Please design the body of a rotary vacuum seal. Datum: the shoulder it rests on, z = 0, up positive. Vacuum is above, 1 bar below.

- Flange: 89.4 mm recess above the shoulder, 60 mm bore from z = 0 to −20, four M5 threads on a 75 circle at 45°. An 11 mm round seat at (0, −47.5), floor z = 11, cuts into both parts.
- Inside: a 34 mm stack of two 42 mm ball bearings with seal rings and a magnet between them, its top at z = 2. A 2 mm spring pushes it up with up to 95 N. The seal rings run 0.1 mm off a turning sleeve. Only the bearing's outer ring, outside 38 mm, may be touched; the sleeve is 33 mm there.
- Above: turning flange and ring, 55 mm across, from z = 4 to 17.5, to finish flush.
- Below: a retaining plate at z = −34, four M3 on a 51 circle at 45°.

Origin mark at 0°. It must lift out for service. 300 a year.

The 0.1 mm running gap decides the shape. Bearings and seal rings share one straight 42 mm bore, cut in the same chucking as the outside pilot, so no step between seats can put them off centre. The part is turned from 6061, milled and anodised.

At the top of the bore a 1.5 mm lip, open to 38.5 mm, stops the outer ring only. The spring's 95 N and about 97 N of air pressure shear it at roughly 1 MPa. It ends 0.5 mm below the turning flange. The recess is 55.6 mm, which leaves 0.3 mm round the ring.

The body is 59.9 mm across. Its 9 mm wall has room for the M3 threads and for a groove with a 57 × 2 O-ring, squeezed by a quarter. The 89 mm head takes four counterbored M5. Two M4 threads through it push the housing out against the O-ring's grip.

CAD program (build123d, mm):

```python
"""Seal housing. Here z = 0 lies 36 mm below the shoulder that it rests on (HOUSING_SEAT); up is positive."""

from math import cos, hypot, radians, sin, tan
from build123d import *

PITCH = {3: 0.5, 4: 0.7, 5: 0.8, 6: 1.0, 8: 1.25}  # ISO metric coarse
TAP_DRILL = {3: 2.5, 4: 3.3, 5: 4.2, 6: 5.0, 8: 6.8}
CLEARANCE = {3: 3.4, 4: 4.5, 5: 5.5, 8: 9.0}
DRILL_POINT = 140
MOUTH = 0.3  # chamfer at the mouth of a hole
EDGE = 0.5  # chamfer of turned edges and lead-ins
FREE_PLAY = 0.1
SCRIBE_DEPTH = 0.4  # 90 degree origin lines
DOWN, UP = -1, 1
Z_NECK = 170
Z_TOP = 224
Z_RINGS = 223.5
SHAFT_BEARING = (30, 42, 7)  # 6806
HOUSING_O_RING = (57, 2)
O_GROOVE_W = 2.8  # for a cord of 2
KEY_SEAT, KEY_SEAT_D, KEY_SEAT_DEPTH = (0, -47.5), 11, 7
HOUSING_D = 89
HOUSING_HEAD = 17.5
HOUSING_H = Z_RINGS - Z_NECK
HOUSING_SEAT = HOUSING_H - HOUSING_HEAD
HOUSING_BODY_D = 60
HOUSING_GROOVE_Z = 27
HOUSING_CIRCLE = 75
HOUSING_BORE = 9
HOUSING_BORE_DEPTH = 11
HOUSING_JACK_ANGLE, HOUSING_JACK_TAP, HOUSING_JACK_MOUTH = 60, 10, 0.4
LIP_D, LIP_T, LIP_Z = 38.5, 1.5, 38  # touches the bearing's outer ring only
SPACER_T = 1.6
MAGNET_T = 4
POLE_TEETH = 7
POLE_PITCH = 1
POLE_LAND = 0.4
POLE_T = (POLE_TEETH - 1) * POLE_PITCH + POLE_LAND
STACK_H = 2 * (SHAFT_BEARING[2] + SPACER_T + POLE_T) + MAGNET_T
WAVE_H = 2
HOUSING_FOOT = LIP_Z - STACK_H - WAVE_H
RETAINER_CIRCLE = 51
RETAINER_TAP = 7
RING_D = 55
RING_GAP = 0.6


def polar(r, angle, centre=(0, 0)):
    return centre[0] + r * cos(radians(angle)), centre[1] + r * sin(radians(angle))


def on_circle(d, count, start=0, centre=(0, 0)):
    return [polar(d / 2, start + 360 * k / count, centre) for k in range(count)]


HOUSING_HOLES = on_circle(HOUSING_CIRCLE, 4, 45)
HOUSING_JACK_HOLES = on_circle(HOUSING_CIRCLE, 2, HOUSING_JACK_ANGLE)
RETAINER_HOLES = on_circle(RETAINER_CIRCLE, 4, 45)


def at(points, z):
    return Locations(*[(x, y, z) for x, y in points])


def chamfered(rows):
    """Rows are the corners of a turned section: (diameter, z), or (diameter, z, chamfer)."""
    points = []
    for k, (d, z, *chamfer_size) in enumerate(rows):
        if not chamfer_size:
            points.append((d, z))
            continue
        for d2, z2, *_ in (rows[k - 1], rows[(k + 1) % len(rows)]):
            share = chamfer_size[0] / hypot((d2 - d) / 2, z2 - z)
            points.append((d + (d2 - d) * share, z + (z2 - z) * share))
    return points


def half_section(rows):
    with BuildSketch(Plane.XZ) as sketch:
        Polygon(*[(d / 2, z) for d, z in chamfered(rows)], align=None)
    return sketch.sketch


def hole(rows, way):
    """Cuts a hole of these (diameter, depth) steps at the current places."""
    section = Face(Wire.make_polygon([(d / 2, 0, way * depth) for d, depth in [(0, 0), *rows]]))
    add(Solid.revolve(section, 360, Axis.Z), mode=Mode.SUBTRACT)


def mouth_rows(d, mouth):
    return [(d + 2 * mouth, 0), (d, mouth)] if mouth else [(d, 0)]


def point_rows(d, depth, angle=DRILL_POINT):
    return [(d, depth), (0, depth + d / 2 / tan(radians(angle / 2)))]


def plain_hole(d, depth, way=DOWN, mouth=MOUTH):
    hole([*mouth_rows(d, mouth), (d, depth), (0, depth)], way)


def drilled_depth(size, depth):
    return depth + 3 * PITCH[size]


def tapped_hole(size, depth, way=DOWN, mouth=MOUTH):
    hole([*mouth_rows(size, mouth), (size, depth), (TAP_DRILL[size], depth), *point_rows(TAP_DRILL[size], drilled_depth(size, depth))], way)


def counterbored_hole(size, bore, bore_depth, depth):
    hole([*mouth_rows(bore, MOUTH), (bore, bore_depth), (CLEARANCE[size], bore_depth), (CLEARANCE[size], depth), (0, depth)], DOWN)


def o_ring_groove(ring, z, width=O_GROOVE_W):
    """The section of an outside groove."""
    return half_section([(ring[0], z), (ring[0] + 2 * ring[1], z), (ring[0] + 2 * ring[1], z + width), (ring[0], z + width)])


def origin_line(z):
    """The section of the line that is engraved along +x."""
    with BuildSketch(Plane.YZ) as sketch:
        Polygon((-SCRIBE_DEPTH, z), (0, z - SCRIBE_DEPTH), (SCRIBE_DEPTH, z), align=None)
    return sketch.sketch


HOUSING_SECTION = [
    (RING_D + RING_GAP, HOUSING_H, EDGE), (HOUSING_D, HOUSING_H, EDGE), (HOUSING_D, HOUSING_SEAT, EDGE),
    (HOUSING_BODY_D - FREE_PLAY, HOUSING_SEAT), (HOUSING_BODY_D - FREE_PLAY, HOUSING_FOOT, 1),
    (SHAFT_BEARING[1], HOUSING_FOOT, 0.8), (SHAFT_BEARING[1], LIP_Z), (LIP_D, LIP_Z), (LIP_D, LIP_Z + LIP_T), (RING_D + RING_GAP, LIP_Z + LIP_T)]

with BuildPart() as housing:
    revolve(half_section(HOUSING_SECTION), Axis.Z)
    revolve(o_ring_groove(HOUSING_O_RING, HOUSING_GROOVE_Z), Axis.Z, mode=Mode.SUBTRACT)
    with at(HOUSING_HOLES, HOUSING_H):
        counterbored_hole(5, HOUSING_BORE, HOUSING_BORE_DEPTH, HOUSING_HEAD)
    with at(HOUSING_JACK_HOLES, HOUSING_H):
        plain_hole(4, HOUSING_HEAD, mouth=HOUSING_JACK_MOUTH)
    with at(HOUSING_JACK_HOLES, HOUSING_SEAT):
        plain_hole(CLEARANCE[4], HOUSING_HEAD - HOUSING_JACK_TAP, UP, mouth=0)
    with at([KEY_SEAT], HOUSING_H):
        plain_hole(KEY_SEAT_D, KEY_SEAT_DEPTH - (Z_TOP - Z_RINGS), mouth=EDGE)
    with at(RETAINER_HOLES, HOUSING_FOOT):
        tapped_hole(3, RETAINER_TAP, UP)
    extrude(origin_line(HOUSING_H), HOUSING_D / 2, dir=(1, 0, 0), mode=Mode.SUBTRACT)

result = housing.part
```
